A pallet truck's two forks hang on one upright plate, which ties them to the lifting gear. From the truck's centreline and the forks' top: the forks, 170 wide, 55 deep and with a 5 mm skin, are welded to one face at ±190. Welded to the other are 12 mm uprights with inner faces at ±221, 12 mm doublers outside them up to 205 high, and lugs for links (±190, 360 up) and ram (±21 to ±33, up to 445). Push rods with M20 lock nuts, 34.6 over corners, pass through at ±190, 25 to 28 below the datum; the linkage goes in ready-built from underneath. Sensor leads need 14 mm holes at ±130, 23 below, and an M18 x 1 load sensor sits 265 right, 20 above. On the lifting gear's side an M4 screw, 119 right and 255 above, holds the clip of the sensors' harness. Each fork pulls away with 22 kN laden, and about 50 kN over a 10 mm step, and the ram lifts with up to 23.5 kN. Yearly need: 500.

Everything in the fork frame meets here, so I use one flat 12 mm plate of S355, laser-cut and welded. The uprights lie within the forks' width, so each pull, 22 kN on the level and about 50 over a step, crosses to its upright over only 37 mm.

At the bottom the plate is 570 wide, 10 more than the forks on each side, for the weld. Higher up it only has to hold the uprights and narrows to 478. The taper starts about 95 above the forks, and at the doublers' top the plate is still about 499 wide. That leaves over 4 mm beside them for a weld.

The rods pass through slots 40 wide, open at the bottom, so the finished linkage can be lifted in from below. They reach up to the underside of the fork's skin, and a lock nut passes with 2.7 mm each side.

The load sensor screws straight into the plate, whose 12 mm give its thread enough length. Cut edges are broken by 0.3.

CAD program (CadQuery, mm):

```python
"""Head plate. y counts from the floor with the forks raised, so their top is y = 195; they are welded to the face z = 0."""

import cadquery as cq

SIDES = (-1, 1)
PLATE = 12
EDGE_BREAK = 0.3  # on the cut edges that a hand meets, where the piece isn't tumbled
SENSOR_D = 18  # M18 x 1
LIFT = 110
TRACK = 190  # half the distance between forks, webs and links
FORK_W = 170
FORK_H = 55
FORK_T = 5
FORK_TOP = 85 + LIFT
FORK_Z = FORK_TOP - FORK_H
CONDUIT_Z = 172
TIP_WAY_X = TRACK - 60
HEAD_TOP = 640
SIDE_X = 221
LOAD_SWITCH = (265, FORK_TOP + 20)
FORK_WAY = (104, 128, 370)
LOOP_CLIPS_Z = (410, 450)
CLIP_FOOT = 15


def both_sides(*half):
    """A symmetric outline from its right half."""
    return [*half, *((-x, y) for x, y in reversed(half))]


def make_head_plate():
    half = TRACK + FORK_W / 2 + 10
    plate = (
        cq.Workplane("XY")
        .polyline(both_sides((half, FORK_Z), (half, 300), (SIDE_X + 18, 430), (SIDE_X + 18, HEAD_TOP)))
        .close()
        .extrude(PLATE)
        .edges("|Z and <Y")
        .fillet(4)
        .edges("|Z")
        .edges(cq.selectors.BoxSelector((-half - 1, 290, -1), (half + 1, 440, PLATE + 1)))
        .fillet(60)
    )

    # ways for the push rods and the tip sensors' leads
    y0, y1 = FORK_Z - 20, FORK_TOP - FORK_T
    rod_ways = (
        cq.Workplane("XY")
        .pushPoints([(s * TRACK, (y0 + y1) / 2) for s in SIDES])
        .rect(40, y1 - y0)
        .extrude(PLATE)
        .edges("|Z")
        .fillet(12)
    )

    return (
        plate.cut(rod_ways)
        .faces("|Z")
        .edges()
        .chamfer(EDGE_BREAK)
        .copyWorkplane(cq.Workplane("XY", origin=(0, 0, PLATE)))
        .pushPoints([(s * TIP_WAY_X, CONDUIT_Z) for s in SIDES])
        .hole(14)
        .pushPoints([(FORK_WAY[0] + CLIP_FOOT, LOOP_CLIPS_Z[1])])
        .hole(4)
        .pushPoints([LOAD_SWITCH])
        .hole(SENSOR_D)
    )


result = make_head_plate()
```
